Two lifting belts are clamped between a toothed bar and this backing piece, at both ends. I want the same piece in both places, 40 a year.

The belts are 100 mm wide, centred 68 mm either side of the middle. The toothed bar is 276 × 80 mm and has M8 threads in the middle and 129 mm to either side, at 20 and 60 mm from its lower edge.

At the first end, the piece fills the 29 mm between the belts' backs and a carriage plate, and screws from that plate go through it. Guide blocks run 142 mm either side of the middle.

At the second end, it stands upright on a counterweight's steel top plate, 25 mm thick and open to screws from below. There it lifts the whole weight: 4.5 kN, pulling along the belts, 1.6 mm in front of its face.

The carriage gap fixes the thickness at 29 mm, and that turns out to be useful at the other end, where the piece needs a foot. I cut it from aluminium flat bar to the toothed bar's 276 × 80 mm, so both edges line up, and drill six 9 mm clearance holes for the M8 screws.

For the counterweight, the lower edge gets four M10 threads, 28 mm deep, in the middle of the thickness. They lie 40 and 100 mm either side of centre, behind the belts, where they miss the clearance holes.

The belts pull 16.1 mm in front of these screws, so besides 4.5 kN there are 72 N m of prying. Against the 14.5 mm from the screws to the edge, that adds 5 kN. Each screw then carries about 2.4 kN, a light load for an M10 in 25 mm or more of aluminium thread.

At the carriage the four threads simply stay empty.

The part in CadQuery (millimetres):

```python
"""Clamp back, lying flat: x across the belts from the middle, y up from the lower edge, z = 0 on the face toward the belts."""

import cadquery as cq

CLEARANCE = {3: 3.4, 4: 4.5, 5: 5.5, 6: 6.6, 8: 9, 10: 11, 12: 13.5, 20: 22}
COL_X = 245
RAIL_BED = 2
RAIL_X = COL_X + RAIL_BED
BLOCK_H = 45
BELT_PITCH = 10
BELT_BACK = 1.6
BELT_X = RAIL_X + 14.4
CLAMP_W = 276
CLAMP_TEETH = 8
CLAMP_H = CLAMP_TEETH * BELT_PITCH
CLAMP_SCREWS, CLAMP_FOOT_SCREWS = [(y, z) for y in (-129, 0, 129) for z in (20, 60)], (-100, -40, 40, 100)
CARRIAGE_X = RAIL_X + BLOCK_H
CLAMP_BACK_T = CARRIAGE_X - BELT_X - BELT_BACK

back = (
    cq.Workplane("XY")
    .box(CLAMP_W, CLAMP_H, CLAMP_BACK_T, centered=(True, False, False))
    .faces(">Z")
    .workplane(origin=(0, 0, 0))
    .pushPoints(CLAMP_SCREWS)
    .hole(CLEARANCE[8])
    .copyWorkplane(cq.Workplane("XZ", origin=(0, 0, CLAMP_BACK_T / 2)))
    .pushPoints([(x, 0) for x in CLAMP_FOOT_SCREWS])
    .hole(10, 28)
)

result = back
```
